- Holds up a small electronics deck above the batteries of a survey drone, under its cover.
- The deck's underside must lie 108 mm above the battery tray. Battery straps reach to 106 mm.
- Four places, at (±18, ±78.5) from the hub centre. Both tray and deck have 3.4 mm holes there, for M3 x 8 screws put in from outside.
- Room: the battery's side is at y = 74 and a socket's flange starts at y = 83.
- The deck with all it carries weighs about 0.2 kg and sees 3 g in a landing.
- 80 a year, in the dry.

The gap between battery and socket, 9 mm, limits this part more than its load does. A round post of 6.35 mm stands in the middle of it with 1.3 mm to spare on each side. That is quarter-inch bar, so in 7075-T6 the lathe only faces it to 108 mm, chamfers the ends by 0.3 mm and taps them.

Each end has 9 mm of M3 thread over a deeper pilot hole. An M3 x 8 screw therefore never bottoms, whichever plate it comes through, and 1.7 mm of wall is left round the thread.

Strength is not in question. A sideways 3 g gives 0.2 x 3 x 9.81 / 4 = 1.5 N per post, and even as a free cantilever 1.5 x 108 / 25 = 6 MPa. Both ends are alike, so a post cannot be fitted upside down.

CAD program (CadQuery, mm):

```python
"""Deck post."""

import cadquery as cq

POST_D = 6.35
POST_THREAD_L = 9
DECK_POST_L = 108
length = DECK_POST_L

bar = cq.Workplane("XY").circle(POST_D / 2).extrude(length).edges("%CIRCLE").chamfer(0.3)
for end in (">Z", "<Z"):
    bar = (
        bar.faces(end)
        .workplane()
        .cboreHole(2 * 1.25, 2 * 1.5, POST_THREAD_L, depth=POST_THREAD_L + 3)
    )

result = bar
```
